Eight screw heads at a robot's wrist stand in an open groove round a fixed fitting, and this part bridges the groove so that a rubber ring can lie over it and seal. From the fitting's end face (z = 0), the seat is 70.8 mm in diameter from z = 2.4 to 7, between walls 75 mm across; the deeper groove for the heads runs from z = 3 to 6.4, which leaves a land 0.6 mm wide at each edge, and the heads reach 68.4 mm in diameter. The rubber ring has a bore of 71.5 mm and must finish at 75 mm outside. The part goes on after the screws are tight, when both ends of the arm are closed, and comes off again for service in damp, dusty workshops; 1,500 are needed a year.

A closed ring cannot reach the seat once the arm is joined, so the band is a split hoop that is sprung on from the side. It covers 359°, which leaves a gap of about 0.6 mm.

It is 0.5 mm thick. Even pulled quite straight, the strip would strain by only 0.25 / 35.6 = 0.7%, and passing it over the seat takes much less. Hard 301 stainless strip springs back from that and does not rust under the rubber. At 1 mm the strain would double.

The band is 4.4 mm wide, from z = 2.5 to 6.9, so it rests 0.5 mm on each land and clears the screw heads by 1.2 mm. Its outside is 71.8 mm, which stretches the rubber ring by 0.3 mm.

It is laser-cut and rolled tighter than it sits, so that it grips the lands.

Square corners at its ends could cut the fitter's fingers as the hoop springs shut, and nick the rubber ring stretched over them. All four are therefore rounded to 1 mm, which widens the gap to 2.6 mm at the very edges of the band, and the strip is deburred all round before it is rolled.

The model, in build123d:

```python
"""Backing band. A split hoop, sprung over the coupling's screw heads once they are tight. It lies on a land at each edge, and carries the flat ring."""

from math import radians, tan
from types import SimpleNamespace as Sizes
from build123d import *

WRIST_STEP = 94.65
LARGE = Sizes(
    name="Large", rated=108, peak=150,
    r=58, port_r=57.3, blend=12, wall=3.5, centre=65.2, side=70.65,  # barrel and side branch
    rim=38, top=65.5, top_tilt=7, band=4, bead=1.5,  # cap: heights over the centre
    crown=((0, 0), (1.3, 0.25), (2.8, 0.5), (4.7, 0.73), (7, 0.89), (9.8, 0.975), (13, 1)),  # inset, share of the height
    post_r=49, posts={45: 16, 135: 6, 225: 6, 315: 16},  # angle of each cap screw: length of its standoff
    flange_d=115.5, flange_t=3.5, mouth_z=8.5,
    screw=4, coupling_d=100, coupling_step=30, coupling_length=12, washer=(8, 0.8), twist=8, pilot_d=88, pilot_h=1.5,  # keyhole coupling
    mouth_d=112.6, slide_bore=109.5, slide_top=13,  # slide ring and its room
    gear_d=110, gear_circle=102, gear_screws=12, gear_screw=35, race_d=90, race_z=19, spline_z=38, plate_z=41, seat_z=46,  # size 25 gear
    ring_d=85, ring_bore=64, ring_circle=77, ring_screws=16, ring_screw=25, ring_head_z=4, ring_z=10, ring_top=20, ring_lip=(89, 13), cord=1.5, ring_seal=67, plate_seal=93,
    bearing=(25, 37, 7), bearing_name="6805", front_z=4.5, rear_z=43.5, abutment=27.4, seal=(30, 40, 4), seal_z=37.5, plate_wall=3,
    shaft_d=24, shaft_bore=20, flats=22.5, cam_seat=28, guide_bore=15, steady=(17, 23, 4), steady_name="6703",
    stator_d=84, gap_d=48, stack=(53, 73), coil=6, slots=18, poles=16, shelf_z=55, deck_z=83, deck_hole=40, lead_y=14, lead_hole=7,  # motor
    star_r=45.6, star_hub=32, spokes=3, spoke_root=11, spoke_blend=8, spoke_window=(19, 33.5), pin=(47, 90), clip=(22.9, 1.2, 30), shim=(36, 1),  # brake
    clutch=(0.5, 440),  # its wave spring's strip and newtons: at friction 0.15 the star slips at 1.9 N m, 1.5 to 2.3 over all tolerances; the full load puts 1.05 on it
    hub_d=32, hub_angle=200, disc_d=56, disc_bore=27, head_angle=270, magnet_d=30, magnet_angle=240, sensor_angle=180, cover_r=31,  # encoders
    board_r=53.5, board_flat=46, heat_pads=(67, 113), power_wire="AWG18 PTFE flex", phase_wire="AWG16 PTFE", phase_amps=11.7, slack=(26, 7), arches=(51, 65), tails=(58, 60), leads=(71, 19, 16, 25),
    sockets={"J1": (39, 12), "J2": (39, -7), "J3": (39, -35), "J4": (39, -23), "J5": (39, 31.5), "J6": (44, 64), "J7": (42, 241), "J8": (40, 180), "J9": (41, -61)},
)
SMALL = Sizes(
    name="Small", rated=14, peak=28,
    r=37.5, port_r=37, blend=8, wall=3, centre=47.3, side=WRIST_STEP - 47.3,
    rim=24, top=54, top_tilt=0, band=4, bead=1.4,
    crown=((0, 0), (0.5, 0.2), (1, 0.4), (1.6, 0.6), (2.4, 0.77), (4, 0.9), (6.5, 0.975), (9.5, 1)),
    post_r=30, posts={60: 8, 180: 8, 300: 8},
    flange_d=75, flange_t=3, mouth_z=7.5,
    screw=3, coupling_d=62, coupling_step=36, coupling_length=10, washer=(6, 0.5), twist=10, pilot_d=52, pilot_h=1.5,
    mouth_d=72, slide_bore=69.7, slide_top=9.5,
    gear_d=70, gear_circle=64, gear_screws=8, gear_screw=25, race_d=54, race_z=13, spline_z=26.5, plate_z=29, seat_z=32,  # size 14 gear
    ring_d=50, ring_bore=36, ring_circle=44, ring_screws=8, ring_screw=16, ring_head_z=3, ring_z=7.5, ring_top=13.5, ring_lip=(53, 9.5), cord=1, ring_seal=37.5, plate_seal=56,
    bearing=(15, 24, 5), bearing_name="6802", front_z=3.5, rear_z=29.5, abutment=17, seal=(19, 27, 4), seal_z=24, plate_wall=2.2,
    shaft_d=14, shaft_bore=11, flats=12.8, cam_seat=17, guide_bore=8, steady=(10, 15, 4), steady_name="6700",
    stator_d=50, gap_d=27, stack=(36.5, 48.5), coil=3.5, slots=12, poles=10, shelf_z=39, deck_z=56, deck_hole=26, lead_y=9, lead_hole=5,
    star_r=26.7, star_hub=19, spokes=4, spoke_root=5.5, spoke_blend=4, spoke_window=(), pin=(28.5, 120), clip=(13.4, 1, 18), shim=(21, 0.5),
    clutch=(0.22, 100),  # slips at 26 N m on the joint, 21 to 32 over all tolerances; the full load puts 13 on it, and the gear bears 36
    hub_d=21, hub_angle=245, disc_d=36, disc_bore=18, head_angle=245, magnet_d=20, magnet_angle=150, sensor_angle=157, cover_r=19,
    board_r=33.5, board_flat=30, heat_pads=(), power_wire="AWG22 PTFE flex", phase_wire="AWG22 PTFE", phase_amps=2.5, slack=(17, 5.5), arches=(39, 49), tails=(60, 55), leads=(65, 14, 12, 18),
    sockets={"J1": (24.5, 9), "J2": (24.5, -17), "J3": (22.6, -41), "J4": (28.6, -39.5), "J5": (25, 40), "J6": (27, 86), "J7": (27.5, 203), "J8": (28, 157)},
)
RUB = 0.1
SEAL_CONE = 20
ROTOR_GAP = 1
SPACER_PROUD = 0.3
BOARD_LIFT = 8
BOARD_T = 1.6
COVER_LIFT = 16
STAR_LIFT = 3
STAR_T = 1.5
WAVE_H = 5.5
HUB_TOP = 18.5
MAGNET_NOSE = 0.4
CODE_INSET, CODE_DENSITY = 2, 40  # the track's middle from the disc's rim, and lines for each mm of its radius: one pitch, so one read head for both discs
END_SEAT = (2.4, 7)
BAND_T = 0.5
BAND_ARC = 359
BAND_CORNER = 1  # radius at the hoop's ends, for fingers and rubber; the strip is deburred all round before it is rolled
for size in (LARGE, SMALL):
    size.rim_z = size.centre + size.rim
    size.star_z = size.deck_z + STAR_LIFT
    size.board_z = size.deck_z + BOARD_LIFT
    size.parts_z = size.board_z + BOARD_T
    size.cover_z = size.parts_z + COVER_LIFT
    size.lead_z = size.stack[1] + size.coil / 2
    size.wave_z = size.star_z - size.shim[1] - WAVE_H
    size.shim_zs = (size.wave_z - size.shim[1], size.star_z - size.shim[1], size.star_z + STAR_T)
    size.clip_zs = (size.shim_zs[0] - size.clip[1], size.shim_zs[2] + size.shim[1])
    size.track_top = size.rear_z - (size.seal[0] - size.abutment) / 2 / tan(radians(SEAL_CONE))
    size.spacer_z, size.seat_end = size.rear_z + size.bearing[2], size.stack[0] - SPACER_PROUD
    size.nose_d, size.nose_z = size.bearing[1] + 2 * size.plate_wall, size.stack[0] - ROTOR_GAP
    size.code_lines = round(CODE_DENSITY * (size.disc_d / 2 - CODE_INSET))
    size.guide_d = size.steady[0]
    size.magnet_z = size.deck_z + HUB_TOP + MAGNET_NOSE
    size.thread = 2.5 * size.screw
    size.head_r = size.disc_d / 2 + 2.5
    size.sensor_r = size.magnet_d / 2 + 1.5


def half_section(*corners):
    """A section to revolve about z, through (diameter, z); a third number is that corner's chamfer, or its radius if negative."""
    with BuildSketch(Plane.XZ) as section:
        Polygon(*[(c[0] / 2, c[1]) for c in corners], align=None)
        for d, z, ease in (c for c in corners if len(c) == 3):
            corner = section.vertices().sort_by_distance((d / 2, z, 0))[0]
            chamfer(corner, ease) if ease > 0 else fillet(corner, -ease)
    return section.sketch


def ring_section(bore, d, z0, z1, ease=0):
    more = (ease,) if ease else ()
    return half_section((bore, z0, *more), (d, z0, *more), (d, z1, *more), (bore, z1, *more))


BAND_D = SMALL.mouth_d - 2 * RUB

with BuildPart() as piece:
    revolve(ring_section(BAND_D - 2 * BAND_T, BAND_D, END_SEAT[0] + RUB, END_SEAT[1] - RUB), Axis.Z, BAND_ARC)
    fillet(piece.edges().sort_by(SortBy.LENGTH)[:4], BAND_CORNER)  # the four short edges through the strip's thickness

result = piece.part
```
